Four fixed castor wheels carry part of an 81 kg robot. Each runs between two upright plates under a 4 mm steel chassis; design the plate.

Datum is the axle, an M8 screw. The chassis underside lies 83 mm above it, the room's floor 50 mm below. The wheel is 100 in diameter, and the plates stand 40 apart, drawn against a sleeve on the axle.

When the robot crosses a strip badly, half its weight may land on one castor: 400 N upward, with 200 N fore and aft. The wheel's rollers turn freely sideways, but a caught tile edge can still give 60 N across. Both plates share each load. The floor is mopped daily. Eight to a robot, 2,400 a year, and each must find its place without a measuring fixture.

Steel welds directly to the chassis, so the cheek is a 4 mm S235 plate, laser-cut with no bends. It is painted with the chassis against mop water.

It tapers with the bending moment: 27 mm wide at the axle, 48 mm at the weld. Fore and aft, 100 N × 83 mm on a 48 × 4 section gives about 5 MPa. Sideways is harder on a thin plate. With the axle screw clamping the pair, each bends by 30 × 83/2 = 1,245 N mm; across the 18.6 mm left beside the axle hole that is 25 MPa, far below yield.

A tab 16 mm wide on the top edge drops into a slot in the chassis and sets the plate for welding. It is 3.5 mm high, so it stays below the chassis's upper face. The lower corners have a 10 mm radius, and the axle hole is 8.4 mm.

CAD program (CadQuery, mm):

```python
"""Castor cheek."""

import cadquery as cq

LEAD_IN = 0.5
CHASSIS_Z = 133
CHASSIS_T = 4
CASTOR_D = 100
CASTOR_CHEEK = (48, 12, 4)
CHEEK_TAB = 16
AXLE_HOLE = 8.4


def mirrored(half):
    """A whole outline from its right half."""
    return half + [(-x, y) for x, y in half[::-1]]


def cheek(outline, corner, tab, thickness):
    """Its axle hole is the origin; the tab on its top edge sets it in the chassis for welding."""
    tongue = (
        cq.Workplane("XY")
        .center(tab, max(p[1] for p in outline))
        .rect(CHEEK_TAB, 2 * (CHASSIS_T - LEAD_IN))
        .extrude(thickness)
    )
    return (
        cq.Workplane("XY")
        .polyline(outline)
        .close()
        .extrude(thickness)
        .edges("|Z")
        .edges("<Y")
        .fillet(corner)
        .union(tongue)
        .faces(">Z")
        .workplane(origin=(0, 0, 0))
        .hole(AXLE_HOLE)
    )


(long, r, t), top = CASTOR_CHEEK, CHASSIS_Z - CASTOR_D / 2

result = cheek(mirrored([(r, -r), (long / 2, top)]), r - 2, 0, t)
```
